- Job: takes the current from the end of an 18650 cell to a protection board that stands in front of it.
- Datum: the cell's end face and its axis.
- The contact may be a positive cap, 8 mm across with an insulating ring flush around it, or a flat negative end.
- The board is parallel to that face, from 0.55 to 1.55 mm away. An insulating paper, 0.25 mm thick, covers its back up to 5.5 mm above the axis.
- A notch in the board, 6.3 mm wide, starts 6 mm above the axis and is open at the top edge, 7.5 mm up. The soldering iron reaches only the board's far face.
- The case's wall is 6.8 mm from the cell.
- 14 A at most, with vibration.
- Two per battery: 1,000,000 a year.

One end is welded and the other soldered, on a face turned away from the cell. So the tab is an L, stamped and bent from nickel-plated steel strip, which takes both joints.

The foot lies on the cell. At 0.3 mm thick it just fills the gap that the paper leaves behind the board. It is 6 mm wide, and reaches from 4 mm below the axis to the bend. A 1.5 mm hole on the axis parts the welding current between two spots.

The upright starts 6 mm above the axis, above the paper, and passes through the board's notch with 0.3 mm to spare in width. It ends 3.5 mm from the cell, so 1.95 mm stands out of the far face for the solder. The bend has a 0.3 mm inner radius, equal to the thickness, which soft steel takes without cracking.

From weld to board, about 7.5 mm of a 1.8 mm² section has 0.13 x 7.5/1.8 = 0.54 mΩ: 0.11 W at 14 A.

The part in CadQuery (millimetres):

```python
"""Cell tab. z = 0 is welded to the cell, whose axis is the z axis; +x is up. The tail stands through a notch of the protection board, and is soldered on its open face."""

import cadquery as cq

STRAP_T, STRAP_W, WELD_HOLE, TAB_BELOW, TAB_RISE, TAB_TAIL, TAB_BEND_R = 0.3, 6, 1.5, 4, 6, 3.5, 0.3


def bent_strip(reach, height, width, t, radius):
    """An L of sheet: its foot runs along x from the origin, and the inside of its upright stands at reach."""
    return (
        cq.Workplane("XZ")
        .polyline([(0, 0), (reach + t, 0), (reach + t, height), (reach, height), (reach, t), (0, t)])
        .close()
        .extrude(width / 2, both=True)
        .edges(cq.selectors.NearestToPointSelector((reach, 0, t)))
        .fillet(radius)
        .edges(cq.selectors.NearestToPointSelector((reach + t, 0, 0)))
        .fillet(radius + t)
    )


def strap(length):
    """A strip with rounded corners, centred on the origin. Here it forms the foot's lower end."""
    return (
        cq.Workplane("XY")
        .box(length, STRAP_W, STRAP_T, centered=(True, True, False))
        .edges("|Z")
        .fillet(1.5)
    )


result = (
    bent_strip(TAB_RISE, TAB_TAIL, STRAP_W, STRAP_T, TAB_BEND_R)
    .union(strap(2 * TAB_BELOW))
    .faces("<Z")
    .workplane(origin=(0, 0, 0))
    .hole(WELD_HOLE)
)
```
